In the middle of an underwater vehicle's frame, an upright member passes the lifting pull of 98 kN from an upper cross beam to a pair of braces. The beams are boxes 120 mm wide with 12 mm walls, and 970 mm of height is free between them; measured from the lower beam's top, the middle lines of the hollow, flooded 60 mm braces meet the upright's port and starboard faces at 880 mm, 60 mm from its axis. It works in seawater at 4500 m, which presses with 45 MPa, and one is needed a year.

Strength hardly matters here: 98 kN over the 5184 mm² of a 120 × 120 × 12 box is 19 MPa. What matters is how the force gets in and out. With the same section as the beams, the post's fore and aft walls stand over the beams' side walls, and these two alone (2880 mm²) take the pull at 34 MPa. The other two cross the beams' flat walls and add little, though the weld runs round the full outline. Each 60 mm brace has a face twice its width to be welded to, but it lands between the post's side walls and pulls on a flat one. With braces that drop 880 mm over a run of 820, the outward pull is 49 × 820 / 880 = 46 kN each. The 12 mm wall yields at about 115 × 12² / 0.5 × (2 × 88 / 120 + 4√0.5) = 142 kN, with 115 MPa for 6061 beside a weld and 88 mm for the height of the brace's slanting end, so it holds three times over.

So the post is a length of 6061 box, sawn square at 970 mm. Two 13 mm cross holes, 60 mm from the ends, flood it. The lower one opens into the bay. The upper one comes out under the ends of the braces and vents through them, which works because they are flooded too. Their own upper holes lie lower, at about 836 mm, so some 1.2 L of air stays in the post's top. It does no harm: the sea squeezes it and water follows it in, so the walls see no difference in pressure.

The part in CadQuery (millimetres):

```python
"""King post, laid along x: x = 0 is its foot on the lower beam's top, and z runs athwartships, square to the faces that take the braces."""

import cadquery as cq

FLOOD_D, FLOOD_IN = 13, 60  # every closed section floods through a hole near each end, or the sea would crush it
SKID_H, DECK_Z = 440, 1650  # underside and top of the frame
RAIL = (50, 120, 10)
LIFT_BEAM = (120, 120, 12)
POST_H = DECK_Z - SKID_H

w, h, wall = LIFT_BEAM
length = POST_H - 2 * RAIL[1]

post = (
    cq.Workplane("YZ")
    .rect(w, h)
    .rect(w - 2 * wall, h - 2 * wall)
    .extrude(length)
    .copyWorkplane(cq.Workplane("XY", origin=(0, 0, h / 2)))
    .pushPoints([(FLOOD_IN, 0), (length - FLOOD_IN, 0)])
    .hole(FLOOD_D)
)

result = post
```
